- Holds the lamp and the circuit board of a motor's encoder in line with a spinning glass disc. 20,000 a year.
- Datum: seat on the motor's bracket, z rearward. Pilot bore there: 24. Three M2.5 screws at radius 20.3, at 60, 180, 300°.
- Disc: 33 across, z = 9.5 to 10.5; it can come 0.15 forward.
- Board: underside at z = 13, three M2.5 screws at radius 20.3, at 0, 120, 240°; two 2 mm dowels at 210 and 330°. It must be square and true to the shaft. A glass mask under it stands 0.08 behind the disc; a shim under the disc's hub, 0.2 to 0.8 thick, sets that gap.
- Lamp: can 4.7 across, 5.5 high, at radius 14, 270°, lens 1.5 in front of the disc; its flat strip, 3.3 wide in the tower, leaves outward.
- Shaft parts need 18.5 clear in the middle. Wires pass at the top, 11 wide, from 21.5 above the axis.
- Cover inside: 52.
- Runs at about 85 °C.

The posts' ends keep the board square and the dowels centre it, so those faces must come from one clamping. The shim takes up an error in the posts' height, but not a tilt. I die-cast the shape in A380, turn the pilot and seat, then hold the part on these and cut the posts, dowel holes and lamp seat in one set-up.

The base is 2.5 mm thick and about 48.5 across, with a notch at the top for the wires. Three 6 mm posts carry the board, and two 5 mm posts take the dowels. A shroud in three 80° arcs ties in the board posts and guards the disc's rim with at least 0.7 mm of air. The gaps between the arcs leave the fixing screws open to a driver.

The lamp is glued in a tower that ends at z = 8.5. That leaves 1 mm to the disc, against 0.15 of movement. The tower is open on its outer side for the strip. All the cast shape draws straight along the shaft's axis, so the die needs no slides.

The model, in build123d:

```python
"""Optics carrier."""

import math
from build123d import *

SIDE = 60
BRACKET_AT = 54.5
STOCK = 0.5                     # on the machined faces of castings
DRAFT_OUT, DRAFT_IN = 1.7, 4
BLEND_R = 0.5                   # in the inside corners of castings and mouldings
LEAD = 0.4                      # lead-in chamfer
PLAY = 0.04                     # off each spigot
M25 = (2.5, 0.45)
M25_CLEAR = 2.9
DOWEL_D = 2
DOWEL_DEPTH = 4.3
REAR_BOSS_Z = 14.5
SHOULDER_D = 24
SCREW_R = 20.3                  # the circle of all screws inside
CARRIER_ANGLES = (60, 180, 300)
POST_ANGLES = (0, 120, 240)
CARRIER_AT = BRACKET_AT + REAR_BOSS_Z
CARRIER_D, CARRIER_T, CARRIER_BORE, CARRIER_PILOT_L, CARRIER_NOTCH_Y = 48.6, 2.5, 20, 1.5, 20.5
SHROUD_ID, SHROUD_T, SHROUD_ANGLE, POST_D = 34.4, 2.4, 80, 6
POST_TAP_DEPTH, POST_DRILL_DEPTH = 6.3, 7.2
BOARD_DOWEL_ANGLES = (210, 330)
DOWEL_POST_D = 5
DISC_T = 1
DISC_AT = 78.5
TRACK_R, OPTICS_ANGLE, OPTICAL_GAP = 14, 270, 0.08
LAMP_D = 4.7
STRIP_W = 3.5
MASK_SIZE, MASK_GLUE = (9, 5, 0.5), 0.02
MASK_AT = DISC_AT + DISC_T + OPTICAL_GAP  # behind the disc: a pull on the shaft opens the gap
TOWER_W, TOWER_T, TOWER_GAP = 14, 7.6, 1  # the gap leaves the disc all of the shaft's end play
SENSOR_SIZE = (9, 6, 1.9)
BOARD_AT = MASK_AT + MASK_SIZE[2] + MASK_GLUE + SENSOR_SIZE[2]
LEAD_NOTCH_W = 13


def polar(radius, angle):
    return radius * math.cos(math.radians(angle)), radius * math.sin(math.radians(angle))


def level(z):
    return Plane.XY.offset(z)


def half_section(*points):
    """The (radius, z) outline of something turned."""
    with BuildSketch(Plane.XZ) as section:
        Polygon(*points, align=None)
    return section.sketch


def circles(plane, places, d):
    with BuildSketch(plane) as holes:
        with Locations(*places):
            Circle(d / 2)
    return holes.sketch


def drafted(sketch, amount, angle):
    """A level sketch pulled along Z, its sides leaning in by the draft."""
    way = (0, 0, math.copysign(1, amount))
    with BuildPart() as prisms:
        for face in sketch.faces():
            with BuildPart(mode=Mode.PRIVATE) as prism:
                extrude(face, amount=abs(amount), dir=way)
                draft(prism.faces().filter_by(Axis.Z, reverse=True), Plane(face.center(), z_dir=way), angle)
            add(prism.part)
    return prisms.part


def inside_corners(part):
    """The edges at which two faces meet in a hollow."""
    normals = {}
    for face in part.faces():
        for edge in face.edges():
            normals.setdefault(edge, []).append(face.normal_at(edge @ 0.5))
    return ShapeList(edge for edge, (a, *b) in normals.items() if b and a.get_angle(b[0]) > 20 and part.solid().is_inside(edge @ 0.5 + (a - b[0]) / 50))


POST_Z, TOWER_Z = BOARD_AT - CARRIER_AT, DISC_AT - TOWER_GAP - CARRIER_AT
BOARD_DOWELS = [polar(SCREW_R, a) for a in BOARD_DOWEL_ANGLES]


def carrier_casting():
    """The carrier as it leaves the die, which parts at its underside."""
    lamp = Location(polar(TRACK_R, OPTICS_ANGLE), OPTICS_ANGLE)
    with BuildPart() as casting:
        with BuildSketch(level(-STOCK), mode=Mode.PRIVATE) as base:
            Circle(CARRIER_D / 2)
            with Locations((0, CARRIER_NOTCH_Y)):
                Rectangle(LEAD_NOTCH_W - 1, 10, align=(Align.CENTER, Align.MIN), mode=Mode.SUBTRACT)
            fillet(base.vertices().filter_by(lambda v: v.Y > 1), 1)
        add(drafted(base.sketch, CARRIER_T + STOCK, DRAFT_IN))
        add(drafted(circles(level(-STOCK), [(0, 0)], SHOULDER_D + 2 * STOCK), -CARRIER_PILOT_L, DRAFT_IN))
        # a shroud round the disc in three arcs, each with a post for the board
        with BuildSketch(level(CARRIER_T), mode=Mode.PRIVATE) as plan:
            with BuildLine():
                for a in POST_ANGLES:
                    arc = CenterArc((0, 0), (SHROUD_ID + SHROUD_T) / 2, a - SHROUD_ANGLE / 2, SHROUD_ANGLE, mode=Mode.PRIVATE)
            for a in POST_ANGLES:
                SlotArc(arc, SHROUD_T, rotation=a - POST_ANGLES[-1])
        add(drafted(plan.sketch, DISC_AT + DISC_T - CARRIER_AT - CARRIER_T, DRAFT_IN - 1))
        add(drafted(circles(level(CARRIER_T), [polar(SCREW_R, a) for a in POST_ANGLES], POST_D), POST_Z + STOCK - CARRIER_T, DRAFT_OUT))
        add(drafted(circles(level(CARRIER_T), BOARD_DOWELS, DOWEL_POST_D), POST_Z + STOCK - CARRIER_T, DRAFT_OUT))
        fillet(inside_corners(casting.part), BLEND_R)
        # the tower that holds the lamp under the disc, with a slot for the lamp's strip
        with BuildSketch(level(CARRIER_T), mode=Mode.PRIVATE) as plan:
            with Locations(lamp):
                RectangleRounded(TOWER_T, TOWER_W, 1.5)
        add(drafted(plan.sketch, TOWER_Z - CARRIER_T, DRAFT_IN - 1))
        with BuildSketch(level(POST_Z), mode=Mode.PRIVATE) as plan:
            with Locations(lamp):
                Rectangle(12, STRIP_W + 1.5, align=(Align.MIN, Align.CENTER))
        add(drafted(plan.sketch, CARRIER_T - POST_Z, DRAFT_IN), mode=Mode.SUBTRACT)
        add(drafted(circles(level(-CARRIER_PILOT_L - STOCK), [(0, 0)], CARRIER_BORE), CARRIER_PILOT_L + STOCK + CARRIER_T, DRAFT_IN + 1), mode=Mode.SUBTRACT)
    return casting.part


pilot = (SHOULDER_D - PLAY) / 2
posts = [polar(SCREW_R, a) for a in POST_ANGLES]
with BuildPart() as carrier:
    add(carrier_casting())
    revolve(half_section((SIDE, 0), (pilot, 0), (pilot, LEAD - CARRIER_PILOT_L), (pilot - LEAD, -CARRIER_PILOT_L), (0, -CARRIER_PILOT_L), (0, -5), (SIDE, -5)), Axis.Z, mode=Mode.SUBTRACT)
    split(bisect_by=level(POST_Z), keep=Keep.BOTTOM)
    with Locations(*[polar(SCREW_R, a) for a in CARRIER_ANGLES]):
        Hole(M25_CLEAR / 2)
    extrude(circles(level(POST_Z), posts, M25[0]), amount=-POST_TAP_DEPTH, mode=Mode.SUBTRACT)
    extrude(circles(level(POST_Z), posts, M25[0] - M25[1]), amount=-POST_DRILL_DEPTH, mode=Mode.SUBTRACT)
    extrude(circles(level(POST_Z), BOARD_DOWELS, DOWEL_D), amount=-DOWEL_DEPTH, mode=Mode.SUBTRACT)
    extrude(circles(level(CARRIER_T), [polar(TRACK_R, OPTICS_ANGLE)], LAMP_D + 0.1), amount=POST_Z, mode=Mode.SUBTRACT)

result = carrier.part
```
